Each leg of a small quadcopter ends in a hard nylon blade that would skid and scratch. Give it a soft foot.

Take the floor as z = 0 and the rotor's vertical axis as centre. The blade's end is a curved strip between radii of 15.5 and 17.7 mm, 8.6 mm wide, and stops at z = 2. It widens slightly upward, to about 9.1 mm at z = 7.5, and leans outward, to radii of 15.7 and 18.0 mm at that height. The foot must hold on it without glue or screws and be replaceable by hand.

In a hard landing it takes 20 N straight up. It lands on floors, tarmac and short grass. 200,000 are needed a year.

Grip, softness and holding by stretch all point to rubber. Natural rubber is pressed in a simple mould that parts at the pad's top.

The pad is a rounded block, 7 x 13 mm at the top and 7.5 mm high. A curved pocket 5.5 mm deep follows the blade but is 0.15 mm smaller on every side, so the rubber stretches over the blade and clamps it. Walls of roughly 2 to 3 mm are thick enough to keep that grip and thin enough to push on by hand.

Under the blade remain 2 mm of rubber to soften the landing. The sides lean in 2 degrees toward the floor, and the lower edge has a 1.5 mm radius, so the foot slides over grass instead of catching and being pulled off.

CAD program (FreeCAD, mm):

```python
"""Foot pad. The origin is on the rotor's axis, 66 above the floor, with x outward through the blade's middle."""

import math
import FreeCAD as App
import Part
from FreeCAD import Vector

Z_RING = 66  # height of the origin above the floor
RING_OUT = 43
LEG_TOP, LEG_FOOT = (17.4, 20.6), (15.5, 17.7)  # inner and outer radius of the leg's blade
LEG_OUTLINE = [(-4.2, 14), (-26, 8), (-58, 4.6), (-64, 4.3)]  # height, half width
PAD, PAD_HEIGHT, PAD_GRIP = (7, 13), 7.5, 0.15


def outline(points):
    """A flat face through the points."""
    return Part.Face(Part.makePolygon([*points, points[0]]))


def rounded_rectangle(centre, width, length, radius):
    """A level wire with rounded corners."""
    dx, dy = width / 2 - radius, length / 2 - radius
    corners = [(dx, dy), (-dx, dy), (-dx, -dy), (dx, -dy)]
    arcs = [
        Part.makeCircle(radius, centre + Vector(x, y, 0), Vector(0, 0, 1), 90 * i, 90 * i + 90)
        for i, (x, y) in enumerate(corners)
    ]
    edges = []
    for arc, following in zip(arcs, arcs[1:] + arcs[:1]):
        edges += [arc, Part.makeLine(arc.Vertexes[-1].Point, following.Vertexes[0].Point)]
    return Part.Wire(edges)


def leg_blade(grip=0.0):
    """The leg's curved blade; less the grip all round, the foot pad's pocket."""
    top, foot = LEG_OUTLINE[0][0], LEG_OUTLINE[-1][0]
    base = Vector(0, 0, foot)
    outer = Part.makeCone(LEG_FOOT[1] - grip, LEG_TOP[1] - grip, top - foot, base)
    inner = Part.makeCone(LEG_FOOT[0] + grip, LEG_TOP[0] + grip, top - foot, base)
    ring = outer.cut(inner)
    ring.rotate(Vector(0, 0, 0), Vector(0, 0, 1), 180)  # the cones' seams lie away from the blade
    sides = outline(
        [Vector(0, grip - half, z) for z, half in LEG_OUTLINE]
        + [Vector(0, half - grip, z) for z, half in LEG_OUTLINE[::-1]]
    )
    return ring.common(sides.extrude(Vector(RING_OUT, 0, 0)))


pad_x = sum(LEG_FOOT) / 2 - 0.2
inset = PAD_HEIGHT * math.tan(math.radians(2))
pad = Part.makeLoft(
    [
        rounded_rectangle(Vector(pad_x, 0, -Z_RING), PAD[0] - 2 * inset, PAD[1] - 2 * inset, 3 - inset),
        rounded_rectangle(Vector(pad_x, 0, PAD_HEIGHT - Z_RING), PAD[0], PAD[1], 3),
    ],
    True,
    True,
)
pad = pad.makeFillet(1.5, [e for e in pad.Edges if e.CenterOfMass.z < -Z_RING + 0.01])
pad = pad.cut(leg_blade(PAD_GRIP))

result = pad
Part.show(result)
```
